We need the barrel of a fanless 2 kW servo motor. It holds the stator, joins the two end plates and sheds about 150 W of copper loss. Datum: front end face, z = 0, on the shaft's axis.

- End plates: faces at z = 0 and 120.5, spigots 163.98 mm, 5.5 long, each with a 1.5 mm O-ring.
- Stator: 160.2 mm across, z = 25 to 95, put in from the rear; notch on top 4.2 wide, 2 deep. It must not turn under 44 N m, up to 100 °C.
- Four M10 tie bolts on a 184 circle at 30°.
- Four M12 mounting bolts on a 200 circle at 45°: a straight key must reach them from behind.
- On top, 89 above the axis: connector pedestal, M4 screws at z = 96, 13 either side; phase leads rising at z = 101 to 111; M4 earth screw at z = 72.5, 12 to one side. All three screws need bare metal.

Stay within 180 mm square. 3,000 a year.

One section runs the whole length, so an extrusion gives fins, key recesses and bolt passages without machining. 6063-T6 conducts heat well and extrudes into thin fins.

- The section is a cross, 178 mm over arms 110.6 wide. Its corners fall back to a 172 circle, 14 mm from each M12 axis.
- Fifteen fins on the left and fifteen on the right, 2.6 thick, stand on the barrel. Where a tie bolt passes behind them the grooves are only 1.6 deep.
- Tie bolts run in 12 mm holes, 1 mm of room all round for the profile's tolerance.
- The stator seat is bored to 160, which leaves 0.2 mm of grip for a hot fit. A 158 bore ahead of it leaves a shoulder at z = 25. A 4 mm pin hole meets the notch.
- Both 164 mm registers are cut in the same chucking as the seat, so the rotor runs true in the stator.
- On top are a 24 x 18 mm window and pads milled 0.3 deep, kept free of paint.

The part in CadQuery (millimetres):

```python
"""Frame. Z runs from the front end face to the rear, and Y is up.

Names that end in _X are distances behind the motor's mounting face, which lies 19 ahead of z = 0.
"""

import math
import cadquery as cq

LEAD = 0.5  # lead-in chamfer of seats, spigots and shaft ends
FRAME_X, FRAME_L = 19, 120.5
FRAME, ARM, BARREL_D = 178, 110.6, 172  # a cross of two arms round a barrel
FINS, FIN_PITCH, FIN_T = 15, 7.7, 2.6
SHALLOW_GROOVE = 1.6  # where a tie bolt passes behind the fins
STRIP, STRIP_GROOVE, STRIP_GROOVE_DEPTH = 59, 4, 3
FLUTE_R, FLUTE_SUNK, FLUTE_PITCH = 0.5, 0.35, 1.45
TIE_PCD = 184
TIE_ANGLE = 30
TIE_PASSAGE = 12  # as extruded: 1 of room round each bolt for the profile's tolerance
REGISTER_D = 164
REGISTER_H = 5.5
GLAND_LEAD = 1.4
FRAME_FRONT_BORE = 158  # leaves the stator's shoulder
WINDOW_X, WINDOW_L, WINDOW_W, WINDOW_R = 121, 24, 18, 5.5  # way of the phase leads
EARTH_X = 91.5
EARTH_Y = -12
LUG_REACH = 15.2
BARE_DEPTH, EARTH_PAD_W, FOOT_PAD_D = 0.3, 10, 14  # milled, unpainted pads under the earth lug and the pedestal's feet
POWER_X = 115
FEET_Y = 13
POWER_PIN = 4.9
STACK_X = 44
STATOR_D = 160
PIN_X = 104
PIN_D = 4
PIN_GRIP = 0.02


def polar(r, angle):
    return r * math.cos(math.radians(angle)), r * math.sin(math.radians(angle))


def circle_of(pcd, angles):
    return [polar(pcd / 2, a) for a in angles]


def quarters(angle):
    return [angle + 90 * k for k in range(4)]


TIE_HOLES = circle_of(TIE_PCD, quarters(TIE_ANGLE))
FEET_HOLES = [(0, -FEET_Y), (0, FEET_Y)]
FOOT_PADS = [(POWER_X, y) for _, y in FEET_HOLES]
FRAME_TAPS = [*FOOT_PADS, (EARTH_X, EARTH_Y)]
EARTH_ANGLE = math.degrees(math.atan2(POWER_PIN - EARTH_Y, POWER_X - POWER_PIN - EARTH_X))  # the earth lug points at the connector's earth pin
EARTH_PAD_L = LUG_REACH + 1 + EARTH_PAD_W / 2
EARTH_PAD_MIDDLE = tuple(a + b for a, b in zip((EARTH_X, EARTH_Y), polar((EARTH_PAD_L - EARTH_PAD_W) / 2, EARTH_ANGLE)))


def extrusion():
    """The extrusion's outside, with the holes for the tie bolts."""
    half, barrel, arm = FRAME / 2, BARREL_D / 2, ARM / 2
    groove, out = FIN_PITCH - FIN_T, FLUTE_R - FLUTE_SUNK
    body = (
        cq.Workplane("XY").rect(FRAME, ARM).extrude(FRAME_L)
        .union(cq.Workplane("XY").rect(ARM, FRAME).extrude(FRAME_L))
        .union(cq.Workplane("XY").circle(barrel).extrude(FRAME_L))
    )

    deep, shallow = [], []
    for side in (1, -1):
        for k in range(FINS - 1):
            y = (k - (FINS - 2) / 2) * FIN_PITCH
            if k >= FINS - 3:
                shallow.append((side * (half - SHALLOW_GROOVE + 15), side * y))
            else:
                floor = math.sqrt(barrel ** 2 - (abs(y) - groove / 4) ** 2)
                deep.append((side * (floor + 15), side * y))
    for points, radius in ((deep, 1.6), (shallow, 0.7)):
        body = body.cut(
            cq.Workplane("XY").pushPoints(points).rect(30, groove).extrude(FRAME_L).edges("|Z").fillet(radius)
        )
    body = body.cut(
        cq.Workplane("XY")
        .rarray(STRIP + STRIP_GROOVE, FRAME, 2, 2)
        .rect(STRIP_GROOVE, 2 * STRIP_GROOVE_DEPTH)
        .extrude(FRAME_L)
        .edges("|Z")
        .fillet(1)
    )

    def is_corner(edge):
        c = edge.Center()
        return max(abs(c.x), abs(c.y)) > half - 1e-4 or abs(math.hypot(c.x, c.y) - barrel) < 1e-4

    body = body.edges("|Z").filter(is_corner).fillet(0.8)

    # Fine flutes: beside the flat strips on top and underneath, on both walls of each corner recess, and on its floor
    wall = [math.sqrt(barrel ** 2 - arm ** 2) + 1.7 + FLUTE_PITCH * k for k in range(14)]
    flutes = [(STRIP / 2 + STRIP_GROOVE + 1.6 + FLUTE_PITCH * k, half + out) for k in range(9)]
    flutes += [(arm + out, w) for w in wall] + [(w, arm + out) for w in wall]
    flutes += [polar(barrel + out, 45 + math.degrees(FLUTE_PITCH / barrel) * k) for k in range(-4, 5)]
    flutes = [(sx * x, sy * y) for x, y in flutes for sx in (1, -1) for sy in (1, -1)]
    body = body.cut(cq.Workplane("XY").pushPoints(flutes).circle(FLUTE_R).extrude(FRAME_L))
    return body.cut(cq.Workplane("XY").pushPoints(TIE_HOLES).circle(TIE_PASSAGE / 2).extrude(FRAME_L))


REGISTER_DEPTH = REGISTER_H + 0.5
FRAME_FRONT = [(REGISTER_D / 2 + LEAD, 0), (REGISTER_D / 2, GLAND_LEAD), (REGISTER_D / 2, REGISTER_DEPTH), (FRAME_FRONT_BORE / 2, REGISTER_DEPTH)]
FRAME_REAR = [*[(r, FRAME_L - z) for r, z in FRAME_FRONT[:3]], (STATOR_D / 2 + LEAD, FRAME_L - REGISTER_DEPTH), (STATOR_D / 2, FRAME_L - REGISTER_DEPTH - 2 * LEAD),
              (STATOR_D / 2, STACK_X - FRAME_X), (FRAME_FRONT_BORE / 2, STACK_X - FRAME_X)]

bore = (
    cq.Workplane("XZ")
    .polyline([(0, 0), *FRAME_FRONT, *FRAME_REAR[::-1], (0, FRAME_L)])
    .close()
    .revolve(360, (0, 0, 0), (0, 1, 0))
)

top = cq.Plane(origin=(0, FRAME / 2, -FRAME_X), xDir=(0, 0, 1), normal=(0, 1, 0))
window = (
    cq.Workplane(top)
    .pushPoints([(WINDOW_X, 0)])
    .rect(WINDOW_L, WINDOW_W)
    .extrude(-15)
    .edges("|Y")
    .fillet(WINDOW_R)
)
taps = cq.Workplane(top).pushPoints(FRAME_TAPS).circle(2).extrude(-15)  # M4, for the pedestal and the earth lug
pin_hole = cq.Workplane(top).pushPoints([(PIN_X, 0)]).circle((PIN_D - PIN_GRIP) / 2).extrude(-15)
earth_pad = (
    cq.Workplane(top)
    .pushPoints([EARTH_PAD_MIDDLE])
    .slot2D(EARTH_PAD_L, EARTH_PAD_W, EARTH_ANGLE)
    .extrude(-BARE_DEPTH)
)
foot_pads = cq.Workplane(top).pushPoints(FOOT_PADS).circle(FOOT_PAD_D / 2).extrude(-BARE_DEPTH)

result = (
    extrusion()
    .cut(bore)
    .cut(window)
    .cut(taps)
    .cut(pin_hole)
    .cut(earth_pad)
    .cut(foot_pads)
)
```
